The forearm of a gesturing robot needs a light, smooth piece between elbow and hand. It is seen and touched by pupils. Each robot has two, and we build one robot a year.

Take the elbow axis as zero, measuring down the arm. The elbow fork ends in a lip of 44 mm diameter whose lower face is at 41; from there a 39.7 mm plug runs 50 mm down. The hand has a 43.6 mm lip with its upper face at 184, and a 39.7 mm plug 12 mm long pointing up. Both plugs have three M3 threads, 120 degrees apart and 6 mm from the lip, and the hand's stand in line with the fork's.

The piece carries the hand and its loads. The worst is 100 N sideways at 207 mm. The elbow servo has little torque to spare, so keep it light.

PETG printed standing gives a round, seamless tube without tooling, and at two a year print time doesn't matter. It is 143 mm long, to fill the space between the two lips.

The bore is 40 mm, which slides over the 39.7 mm plugs. The outside is 46, for a 3 mm wall. Standing up, the layers lie across the bending load, so their bond has to carry it. Just below the fork's plug, at 91 mm, the pull gives 100 x 0.116 = 11.6 N m. On a section modulus of 4,090 mm³ that is 2.8 MPa, which printed layers bear easily.

Three countersunk M3 holes at each end keep the screw heads out of the way of hands. A 1 mm chamfer brings each outer edge down to 44 mm at the lips, and a small one inside the bore starts the plugs.

CAD program (build123d, mm):

```python
"""Forearm tube, from its lower end, 184 mm below the elbow axis; z points up to the elbow."""

from build123d import *

CLEAR = {3: 3.4, 4: 4.5, 5: 5.5, 6: 6.6, 8: 9, 10: 10.5}
ARM_D = 46
ARM_BORE = 40
LIP_T = 1
ELBOW_GAP, WRIST_DROP, TUBE_SCREW_IN = 40, 185, 6
FORE_TUBE_L = WRIST_DROP - ELBOW_GAP - 2 * LIP_T
UP = Vector(0, 0, 1)


def at(point, z_dir=UP, x_dir=None):
    """The place at a point, with its z along z_dir."""
    return Plane(origin=point, x_dir=x_dir, z_dir=z_dir).location


def radial(d, z, angles):
    """Places on a cylinder about z that look outward."""
    return [Rot(0, 0, angle) * at((d / 2, 0, z), (1, 0, 0), UP) for angle in angles]


def turned(*profile):
    """Revolves a half section, given as (diameter, z), about z."""
    with BuildSketch(Plane.XZ.rotated((0, 0, 30))) as section:
        Polygon(*[(d / 2, z) for d, z in profile], align=None)
    revolve(section.sketch, Axis.Z)


TUBE_SCREW_ANGLES = (90, 210, 330)
length = FORE_TUBE_L
top_angles = TUBE_SCREW_ANGLES

with BuildPart() as tube:
    turned((ARM_BORE + 0.6, 0), (ARM_D - 2, 0), (ARM_D, 1), (ARM_D, length - 1), (ARM_D - 2, length), (ARM_BORE + 0.6, length), (ARM_BORE, length - 0.3), (ARM_BORE, 0.3))
    with Locations(*radial(ARM_D, TUBE_SCREW_IN, TUBE_SCREW_ANGLES), *radial(ARM_D, length - TUBE_SCREW_IN, top_angles)):
        CounterSinkHole(CLEAR[3] / 2, 3.36, 4, 90)

result = tube.part
```
